This small lever carries a ceramic fibre groove and moves it by fractions of a millimetre to line up two fibres. Datum: splice point, x along the fibre, z up, mm.

The groove block is bonded on top: underside z -10, x 7 to 12.5, y ±3.5. The lever hangs from a 9 mm wide spring leaf centred on x 12, underside z -15, which bends about y 15 and must be free from y 13 outward. Two M1.6 x 5 screws, through a 1 mm clamp and the 0.3 mm leaf, enter at x 9.8 and 14.2, y 9.8. A spring, 5.4 outside, pushes down with 2.1 N at (12, -9.5), its end at z -19.2. That holds the lever against a cam's ball bearing, 11 across, axis y 14.5, z -34, x 7.2 to 12.2, which moves ±0.2 in y.

Keep within x 7 to 17 and y -14.5 to 17. A 15 mm motor lies along x at y -13.5, z -34. We need 6,000 a year, stable to under a micron in use.

The groove must follow the cam without bending or creeping, so I mill the lever from 6061-T6 aluminium. It is one profile, 9 mm thick, cut from the side, and 3 mm radii in the loaded inside corners let an ordinary cutter through.

A column 7 mm wide matches the groove block. A shelf at z -15 takes the leaf and ends at y 13, where the leaf's free length begins. A leg 5.5 mm thick runs down to z -38, past the bearing's centre, with its face at y 9.

The toe under the spring ends at z -23, above the motor. Its 1.2 mm deep pocket, 5.6 mm across, keeps the spring in place. The spring's lever is 24.5 mm and the bearing's 19 mm, so the leg presses on the bearing with 2.1 x 24.5 / 19 = 2.7 N, less what the leaf takes. Stress in the leg is under 1 MPa.

The cam's 0.2 mm moves the fibre 0.2 x 21.2 / 19 = 0.22 mm.

The part in CadQuery (millimetres):

```python
"""Groove stand."""

import math
import cadquery as cq

SEAT_Z = -15
ALIGN_Y = 14.5
STAND_X, STAND_W, GROOVE_H, TOE_Y, TOE_Z = 12, 9, 10, -9.5, -18
LEAF_FREE = 4
LEAF_HOLES = (4.4, 10.4)
LEAF_THREAD = 4.6
PIVOT_Y = -SEAT_Z
RACE_D = 11
STAND = [(-3.5, -GROOVE_H), (-3.5, TOE_Z), (-13.5, TOE_Z), (-13.5, -23), (3.5, -23), (3.5, -38), (ALIGN_Y - RACE_D / 2, -38), (ALIGN_Y - RACE_D / 2, -22),
         (PIVOT_Y - LEAF_FREE / 2, -22), (PIVOT_Y - LEAF_FREE / 2, SEAT_Z), (3.5, SEAT_Z), (3.5, -GROOVE_H)]
STAND_R = 3
SPRING_D = 5.4
SPRING_SEAT = 1.2
SIDES = (1, -1)


def tan(degrees):
    return math.tan(math.radians(degrees))


def drilled_pocket(d, depth):
    """A blind hole that ends in the drill's point; its mouth is the origin, and it runs down."""
    return turned((0, 1), (d / 2, 1), (d / 2, -depth), (0, -depth - d / 2 * tan(31)))


def turned(*profile):
    """A round piece from its (radius, z) corners."""
    return cq.Workplane("XZ").polyline(profile).close().revolve(360, (0, 0, 0), (0, 1, 0))


def inner_corner(edge):
    c = edge.Center()
    return any(math.hypot(c.y - STAND[k][0], c.z - STAND[k][1]) < 0.01 for k in (1, 4, 7, 10))


LEAF_SCREWS = [[(STAND_X + s * LEAF_HOLES[0] / 2, PIVOT_Y + end * LEAF_HOLES[1] / 2) for s in SIDES] for end in (-1, 1)]  # on the stand, on the base

stand = (
    cq.Workplane("YZ", origin=(STAND_X, 0, 0))
    .polyline(STAND).close()
    .extrude(STAND_W / 2, both=True)
    .edges("|X").filter(inner_corner).fillet(STAND_R)
)
threads = (
    cq.Workplane("XY", origin=(0, 0, SEAT_Z))
    .pushPoints(LEAF_SCREWS[0])
    .circle(0.8)
    .extrude(-LEAF_THREAD)
)
stand = stand.cut(threads)
for x, y in LEAF_SCREWS[0]:
    stand = stand.cut(drilled_pocket(1.25, LEAF_THREAD + 0.8).translate((x, y, SEAT_Z)))
stand = stand.cut(drilled_pocket(SPRING_D + 0.2, SPRING_SEAT).translate((STAND_X, TOE_Y, TOE_Z)))

result = stand
```
